This block holds a prosthetic knee's ball screw, belt and motor, and passes leg loads to two side shells. Its datum is the screw's axis at the bearing's upper face; x points rearward.

- Bearing: 24 × 15 mm, 3.9 kN both ways. A cover above uses four M3 threads at 27 × 15 mm.
- Motor: 30 mm, upright at x = 34.9; face at −7 mm; 14 mm pilot; M3 screws 24 mm apart across. Belt adjustment ±0.75 mm.
- Belt: centred at −24.5 mm, 20.9 mm radius round the screw.
- Tube clamp below, at −40.5 mm: M5 screws at 34 × 41 mm.
- Shells: 50 mm apart. Each has M4 screws at (−16, −6), (35, −4.5), (9.5, −35.5) and 6 mm dowels at (−16.5, −21.5), (36, −15.5). Each has a pane over the belt. Behind x = 23.4 mm, their bottom wall and a lead grip reach up to −31.1 mm, under the belt; at x = 43 mm, leads slanting down into the grip need room up to −22 mm.
- Bending from below: 130 N m.
- Ten a year.

Belt tension and screw alignment depend on keeping every seat in one piece. I mill the frame from a 7075 block, 65 mm long and 50 mm wide.

The bearing's seat is 14.7 mm deep, so the outer ring stands 0.3 mm proud and the cover clamps it. A 3 mm ledge below takes the push: 3,900 / (π × 24 × 3) = 17 MPa of shear.

The motor sits on a 3 mm floor. Slots give its screws the ±0.75 mm of travel, and the pilot's slot is open to the rear.

The belt bay has a radius of 21.6 mm, about 0.7 mm outside the belt. It opens downward, so pulleys and belt go in from below. Side windows show the belt. Dowels locate both shells and carry shear, while M4 threads pull them tight. Only those at (−16, −6) are blind: at (35, −4.5) they break into the motor's bay after 8.5 mm, and at (9.5, −35.5) into the belt bay after about 5.5 mm. So the screws may enter the frame by 9 mm at most, clear of the motor, and go in after the belt.

The model, in CadQuery:

```python
"""Knee frame."""

import math
import cadquery as cq

INNER = 25
PITCH = {3: 0.5, 4: 0.7, 5: 0.8, 6: 1, 8: 1.25}
CLEAR = {3: 3.4, 4: 4.5, 5: 5.5, 6: 6.6}
DOWEL_D = 6
DOWEL_TIGHT = 5.98
DOWEL_PILOT = 5.7
SMALL_TAP = 9
FLANGE_TAP = 10.5
SHELL_TAP = 10
LEAD_IN = 0.4
SEAT_PLAY = 0.1  # added to the pilot's diameter for the width of its slot
FAR = 70  # beyond the frame: where open pockets end
CORNER = 5.5
THRUST_D = 24
THRUST_L = 15
THRUST_NIP = 0.3  # the outer ring stands proud of its seat, so that one 0.25 under size is still clamped
BLOCK_L, BLOCK_HOLE, CHANNEL = 18, 19, 16.5
BELT_BAY_R, BELT_BAY_SLANT, BELT_BAY_MOUTH = 21.6, 20, 12
RETAINER_SCREWS = [(x, y) for x in (-13.5, 13.5) for y in (-7.5, 7.5)]
BELT_PITCH = 3
BELT_TEETH = 53
SMALL_TEETH, LARGE_TEETH = 14, 42
MOTOR_D = 30
MOTOR_PILOT = 14
MOTOR_SCREW_Y, SEAT_T, TAKE_UP = 12, 3, 0.75
KNEE_MOTOR_AT = -7
PATTERN = (17, 20.5)
KNEE_FRAME, KNEE_FRAME_STEP = (-22, 43, -40.5), (23, -22)
KNEE_FRAME_SCREWS, KNEE_FRAME_DOWELS = [(-16, -6), (35, -4.5), (9.5, -35.5)], [(-16.5, -21.5), (36, -15.5)]
KNEE_MOTOR_BAY, FRAME_WINDOW = 18.7, (1, -23, 18, 9)


def polar(r, angle, about=(0, 0)):
    return about[0] + r * math.cos(math.radians(angle)), about[1] + r * math.sin(math.radians(angle))


def box(x0, x1, y0, y1, z, height):
    """A block from z, upward or, if height is negative, downward."""
    return (
        cq.Workplane("XY", origin=(0, 0, z))
        .moveTo((x0 + x1) / 2, (y0 + y1) / 2)
        .rect(x1 - x0, y1 - y0)
        .extrude(height)
    )


def tap(body, face, spots, d, depth):
    """A thread of this depth, drilled three pitches deeper; in a thinner wall it breaks through."""
    body = body.copyWorkplane(face).pushPoints(spots).hole(d, depth)
    return body.copyWorkplane(face).pushPoints(spots).hole(d - PITCH[d], depth + 3 * PITCH[d])


def pattern(half, x=0):
    return [(x + u * half[0], v * half[1]) for u in (-1, 1) for v in (-1, 1)]


def pitch_radius(teeth):
    return teeth * BELT_PITCH / (2 * math.pi)


def belt_slant(centres):
    return math.asin((pitch_radius(LARGE_TEETH) - pitch_radius(SMALL_TEETH)) / centres)


def centres_for(teeth):
    """The distance between the pulleys at which a belt is taut."""
    large, small, centres = pitch_radius(LARGE_TEETH), pitch_radius(SMALL_TEETH), FAR
    for _ in range(8):
        slant = belt_slant(centres)
        centres = (teeth * BELT_PITCH - math.pi * (large + small) - 2 * slant * (large - small)) / (2 * math.cos(slant))
    return round(centres, 2)


CENTRES = centres_for(BELT_TEETH)
FLANGE_SCREWS = pattern(PATTERN)
THRUST_SEAT = THRUST_L - THRUST_NIP


def motor_slots(spots, width, seat, longer=0):
    """Slots in the motor's seat, which let the motor move to tighten the belt."""
    return (
        cq.Workplane("XY", origin=(0, 0, seat))
        .pushPoints(spots)
        .slot2D(2 * TAKE_UP + longer + width, width)
        .extrude(SEAT_T)
    )


def bay(front, z, height):
    return box(front, FAR, -CHANNEL, CHANNEL, z, height).edges("|Z").fillet(CORNER)


def belt_bay(z, height):
    """Round the large pulley and along the belt's runs, open to the front."""
    x, y = polar(BELT_BAY_R, 90 - BELT_BAY_SLANT)
    meets = x + (y - CHANNEL) / math.tan(math.radians(BELT_BAY_SLANT))
    mouth = -math.sqrt(BELT_BAY_R**2 - BELT_BAY_MOUTH**2)
    return (
        cq.Workplane("XY", origin=(0, 0, z))
        .moveTo(-FAR, BELT_BAY_MOUTH)
        .lineTo(mouth, BELT_BAY_MOUTH)
        .threePointArc((0, BELT_BAY_R), (x, y))
        .lineTo(meets, CHANNEL)
        .lineTo(FAR, CHANNEL)
        .lineTo(FAR, -CHANNEL)
        .lineTo(meets, -CHANNEL)
        .lineTo(x, -y)
        .threePointArc((0, -BELT_BAY_R), (mouth, -BELT_BAY_MOUTH))
        .lineTo(-FAR, -BELT_BAY_MOUTH)
        .close()
        .extrude(height)
    )


def frame_window():
    x, z, length, height = FRAME_WINDOW
    return cq.Workplane("XY", origin=(x, 0, z)).box(length, 2 * INNER, height).edges("|Y").fillet(3.5)


(front, rear, end), top, seat = KNEE_FRAME, THRUST_SEAT - THRUST_L, KNEE_MOTOR_AT - SEAT_T
frame = (
    box(front, rear, -INNER, INNER, end, top - end)
    .cut(box(KNEE_FRAME_STEP[0], FAR, -FAR, FAR, KNEE_FRAME_STEP[1], end))
    .cut(belt_bay(-BLOCK_L, end))
    .cut(bay(KNEE_MOTOR_BAY, seat, end))
    .cut(bay(KNEE_MOTOR_BAY, KNEE_MOTOR_AT, FAR))
    # The slot for the motor's pilot is open to the rear
    .cut(motor_slots([(CENTRES + MOTOR_D / 2, 0)], MOTOR_PILOT + SEAT_PLAY, seat, MOTOR_D))
    .cut(motor_slots([(CENTRES, -MOTOR_SCREW_Y), (CENTRES, MOTOR_SCREW_Y)], CLEAR[3], seat))
    .cut(frame_window())
)

# The bearing seat and the retainer's threads
top_face = cq.Workplane("XY", origin=(0, 0, top))
frame = (
    frame.copyWorkplane(top_face)
    .pushPoints([(0, 0)])
    .cskHole(THRUST_D, THRUST_D + 2 * LEAD_IN, 90, depth=THRUST_SEAT)
    .copyWorkplane(top_face)
    .pushPoints([(0, 0)])
    .hole(BLOCK_HOLE, BLOCK_L)
)
frame = tap(frame, top_face, RETAINER_SCREWS, 3, SMALL_TAP)

# The holes for the shells, on both side faces
for way in (-1, 1):
    side = cq.Workplane(cq.Plane(origin=(0, way * INNER, 0), xDir=(1, 0, 0), normal=(0, way, 0)))
    screws = [(x, -way * z) for x, z in KNEE_FRAME_SCREWS]
    dowels = [(x, -way * z) for x, z in KNEE_FRAME_DOWELS]
    frame = tap(frame, side, screws, 4, SHELL_TAP)
    frame = (
        frame.copyWorkplane(side)
        .pushPoints(dowels)
        .cskHole(DOWEL_TIGHT, DOWEL_D + 2 * LEAD_IN, 90, depth=INNER)
        .copyWorkplane(side)
        .pushPoints(dowels)
        .hole(DOWEL_PILOT, INNER + 1)
    )

end_face = cq.Workplane(cq.Plane(origin=(0, 0, end), xDir=(1, 0, 0), normal=(0, 0, -1)))
frame = tap(frame, end_face, FLANGE_SCREWS, 5, FLANGE_TAP)

result = frame
```
